Before any live pin connects, the metal case of an ion gauge must be earthed through the cable's head. This part makes that contact. Datum: the insulator's back face z = 0, gauge toward +z, x radial toward the gauge's key; mm.
- Gauge skirt: bore radius 19.4. It slides on from +z, and contact must be made before its rim reaches z = 18. Its key, 2.8 wide and reaching in to x = 17.4, passes at y = 0 and stops at z = 8.3.
- Pocket in the insulator: from x = 14.6 outward, 8.8 wide, open to the side up to z = 27.
- Behind the insulator: a space 12 wide from z = 0 to -2, then a plate with a slot 1.1 x 5.2 at x = 15.
- The earth lead ends in a 4.8 x 0.8 push-on receptacle (IEC 61210), behind the plate.
- No screws or solder. 120 °C, repeated mating.

The receptacle sets a 0.8 mm tab, so the whole spring is made from 0.8 mm mill-hardened beryllium copper strip: laser cut, formed and gold plated.

A 3.6 mm slot splits the 8.4 mm leaf into two fingers, each 2.4 mm wide, and the key passes between them. From z = 6 the leaf leans out by 17° to a crest at z = 21, so it touches the skirt before the rim reaches 18. The crest stands at 20.0 mm when free, and the round bore presses the fingers' outer edges in by about 1 mm. I estimate 5 to 9 N on each, still to be tested. The tips bend back inward so that the rim rides over them.

An 11 mm wide foot is 1.8 mm high. It is trapped in the 2 mm space between insulator and plate, since it is wider than the pocket. The inside bend radius is 1.6 mm, two thicknesses.

A square end could catch on the receptacle's rolled edges, so the tab's end is bevelled, as IEC 61210 has it. Its two corners are cut off by 0.8 mm at 45°, which leaves the end 3.2 mm wide. Its edges on both faces are eased by 0.2 mm, coined when the spring is formed, before plating.

CAD program (FreeCAD, mm):

```python
"""Earth spring."""

from math import cos, radians, sin

import FreeCAD as App
import Part
from FreeCAD import Vector

WALL, PLAY = 2, 0.2
FACE_D = 38
FACE_Z = 30
LEAF_T = 0.8
LEAF_W = 8.4
LEAF_R = 1.6
FORK_W = 3.6
FORK_Z = 8
FOOT_W = 11
LEAF_X, LEAF_RISE, LEAF_SLOPE, LEAF_ANGLE, LEAF_TIP, TIP_ANGLE = 15.05, 6, 16, 17, 5.2, 22
BLADE_W, BLADE_Z, DETENT_D, DETENT_AT = 4.8, -11, 1.4, 3.2  # its tail is a 4.8 x 0.8 quick-connect tab, IEC 61210
TAB_BEVEL, TAB_EASE = 0.8, 0.2  # at the tab's end: off its two corners, and off its edges on both faces


def polar(radius, angle):
    return Vector(radius * cos(radians(angle)), 0, radius * sin(radians(angle)))


def leaf_path():
    """Corners of the earth spring's middle line in x and z: tab, root, crest, tip."""
    crest = Vector(LEAF_X, 0, LEAF_RISE) + polar(LEAF_SLOPE, 90 - LEAF_ANGLE)
    return [Vector(LEAF_X, 0, BLADE_Z), Vector(LEAF_X, 0, LEAF_RISE), crest, crest + polar(LEAF_TIP, 90 + TIP_ANGLE)]


def leaf_side(offset):
    """Corners of the line at this distance from the middle line, positive towards +x."""
    headings = [90, 90, 90 - LEAF_ANGLE, 90 + TIP_ANGLE, 90 + TIP_ANGLE]
    return [
        point + polar(offset / cos(radians((after - before) / 2)), (before + after) / 2 - 90)
        for point, before, after in zip(leaf_path(), headings, headings[1:])
    ]


def fillet_bends(shape, radius, corners):
    """Round the edges along y whose middles are at the corners."""
    edges = [e for e in shape.Edges if any((e.CenterOfMass - c).Length < 0.01 for c in corners)]
    return shape.makeFillet(radius, edges)


# The bore of the gauge's skirt presses two fingers in by 1 mm, one each side of its key; the foot lies between insulator and plate
outer, inner = leaf_side(LEAF_T / 2), leaf_side(-LEAF_T / 2)
section = Part.Face(Part.makePolygon(outer + inner[::-1] + outer[:1]))
leaf = section.translated(Vector(0, -FOOT_W, 0)).extrude(Vector(0, 2 * FOOT_W, 0))
leaf = fillet_bends(leaf, LEAF_R, [outer[1], inner[2]])
leaf = fillet_bends(leaf, LEAF_R + LEAF_T, [inner[1], outer[2]])

blade, foot, fingers = [
    Part.makeBox(FACE_D, wide, high, Vector(0, -wide / 2, z))
    for wide, z, high in ((BLADE_W, BLADE_Z, -BLADE_Z), (FOOT_W, -WALL, WALL - PLAY), (LEAF_W, -WALL, FACE_Z))
]
# Bevel the corners of the tab's end, which lead it into the receptacle
corners = [e for e in blade.Edges if e.CenterOfMass.z < BLADE_Z + 0.01 and abs(e.CenterOfMass.y) > 0.01]
blade = blade.makeChamfer(TAB_BEVEL, corners)
outline = blade.multiFuse([foot, fingers]).removeSplitter()

fork_end = FORK_Z + FORK_W / 2
outline = outline.cut(Part.makeCylinder(FORK_W / 2, FACE_D, Vector(0, 0, fork_end), Vector(1, 0, 0)))
outline = outline.cut(Part.makeBox(FACE_D, FORK_W, FACE_Z, Vector(0, -FORK_W / 2, fork_end)))
outline = outline.cut(Part.makeCylinder(DETENT_D / 2, FACE_D, Vector(0, 0, BLADE_Z + DETENT_AT), Vector(1, 0, 0)))

result = leaf.common(outline).removeSplitter()

# Ease the end's edges, bevels included, on both faces of the tab
tab_end = [e for e in result.Edges
           if e.CenterOfMass.z < BLADE_Z + TAB_BEVEL - 0.01 and abs(e.CenterOfMass.x - LEAF_X) > 0.01]
result = result.makeChamfer(TAB_EASE, tab_end)
Part.show(result)
```
